The motor's shaft enters a robot reducer through this part, which passes the torque to a sliding coupling ring. Its inner end is z = 0, the motor side positive.

Shaft: 14 mm with a 5 mm key, 16.3 across bore and keyway. The coupling ring lies from z = 7 to 11, 44 mm outside. Two lugs on its back, 7.97 ± 0.011 wide and 3.5 long, point inward to the reducer between radii 16 and 22, in line with the keyway.

Beyond it the part passes through a 26.6 mm bore and a plate, and must float 0.3 mm in any direction. A circlip for a 26 mm shaft, 1.2 thick with a 24.9 x 1.3 groove, holds the stack; its back face is at z = 19. Behind, room ends at z = −3; in front, at 25.

Worst torque is 10 N m. Lug play adds directly to backlash, so keep it to 0.055 mm. Make 3,000 a year.

Turned from C45 bar, the hub is a 26 mm sleeve, 22 long, with a 44 mm collar. The bore is reamed and the keyway broached through. At 10 N m a key 20 mm long presses with 10,000/7 = 1,430 N on about 2 × 20 mm, or 36 MPa.

The 26 mm outside gives the 0.3 mm of float in the 26.6 bore, and suits the circlip. Its groove starts at z = 19 and leaves 3 mm of wall over the keyway.

The collar is 4 mm thick and ends at z = 7, so the 3.5 mm lugs do not reach through it. Two slots, 8 mm wide, run outward from radius 13.3, just clear of the sleeve, so milling does not weaken it. They are open at the rim. Held to ±0.011, they leave 0.008 to 0.052 mm of play on the lugs.

The part in build123d (millimetres):

```python
"""Hub."""

import math
from build123d import *

# Stations along the axis, from the reducer's output face. The hub's own z = 0 is at AT_SPLINE
AT_SPLINE = 40  # the hub's inner end
AT_FACE = 57  # where the 26.6 bore ends and the plate begins
LENGTH = 62  # the hub's outer end
EDGE = 0.5  # chamfer of outer edges and lead-ins
BREAK = 0.3  # chamfer of small edges
CAM_WEB = 6
PLATE_T = 1.5
HUB_D, HUB_ROUND = 26, 0.6
SHAFT_D = 14  # H7, for the motor shaft
KEY_W, KEY_ACROSS = 5, 16.3  # DIN 6885 keyway
FLOAT = 0.3  # the hub is free to stand this far off the axis of the 26.6 bore
COLLAR_D, COLLAR_T = 44, 4
SLIDER_T = 4
SLOT_W = 8
SLOT_CORNER = 2
WASHER_T = 0.3
END_PLAY = 0.2  # under the circlip, so that the coupling slides whatever the plate's thickness
CLIP_GROOVE_D = 24.9
CLIP_GROOVE_W = 1.3
AT_SLIDER = AT_FACE - CAM_WEB - SLIDER_T
AT_WASHER = AT_FACE + PLATE_T
AT_CLIP = AT_WASHER + WASHER_T + END_PLAY
HUB_L = LENGTH - AT_SPLINE


def outline(corners):
    """The points of a half section, from corners (radius, z) or (radius, z, chamfer)."""
    points = []
    for before, (r, z, *cut), after in zip(corners[-1:] + corners, corners, corners[1:] + corners[:1]):
        for other in (before, after) if cut else ():
            step = cut[0] / math.dist((r, z), other[:2])
            points.append((r + (other[0] - r) * step, z + (other[1] - z) * step))
        if not cut:
            points.append((r, z))
    return points


def half_section(corners, rounds=()):
    """rounds: (corner, radius) for the corners that are rounded."""
    with BuildSketch(Plane.XZ) as section:
        with BuildLine():
            Polyline(*outline(corners), close=True)
        make_face()
        for corner, radius in rounds:
            fillet(section.vertices().sort_by_distance(corner)[0], radius)
    return section.sketch


KEY_REACH = KEY_ACROSS - SHAFT_D / 2
COLLAR_AT = AT_SLIDER - COLLAR_T - AT_SPLINE
CLIP_GROOVE_AT = AT_CLIP - AT_SPLINE
HUB_SECTION = [
    (SHAFT_D / 2, 0, EDGE), (HUB_D / 2, 0, EDGE), (HUB_D / 2, COLLAR_AT), (COLLAR_D / 2, COLLAR_AT, BREAK), (COLLAR_D / 2, COLLAR_AT + COLLAR_T, BREAK), (HUB_D / 2, COLLAR_AT + COLLAR_T),
    (HUB_D / 2, CLIP_GROOVE_AT), (CLIP_GROOVE_D / 2, CLIP_GROOVE_AT), (CLIP_GROOVE_D / 2, CLIP_GROOVE_AT + CLIP_GROOVE_W), (HUB_D / 2, CLIP_GROOVE_AT + CLIP_GROOVE_W),
    (HUB_D / 2, HUB_L), (SHAFT_D / 2, HUB_L, EDGE),
]

with BuildPart() as hub:
    revolve(half_section(HUB_SECTION, [((HUB_D / 2, HUB_L), HUB_ROUND)]), Axis.Z)
    with BuildSketch():
        Rectangle(KEY_REACH, KEY_W, align=(Align.MIN, Align.CENTER))
        with PolarLocations(HUB_D / 2 + FLOAT, 2):  # slots for the slider
            RectangleRounded(COLLAR_D / 2, SLOT_W, SLOT_CORNER, align=(Align.MIN, Align.CENTER))
    extrude(amount=HUB_L, mode=Mode.SUBTRACT)
    with BuildSketch(Plane.XY.offset(HUB_L - BREAK)):
        Rectangle(KEY_REACH, KEY_W, align=(Align.MIN, Align.CENTER))
    extrude(amount=BREAK, taper=-45, mode=Mode.SUBTRACT)

result = hub.part
```
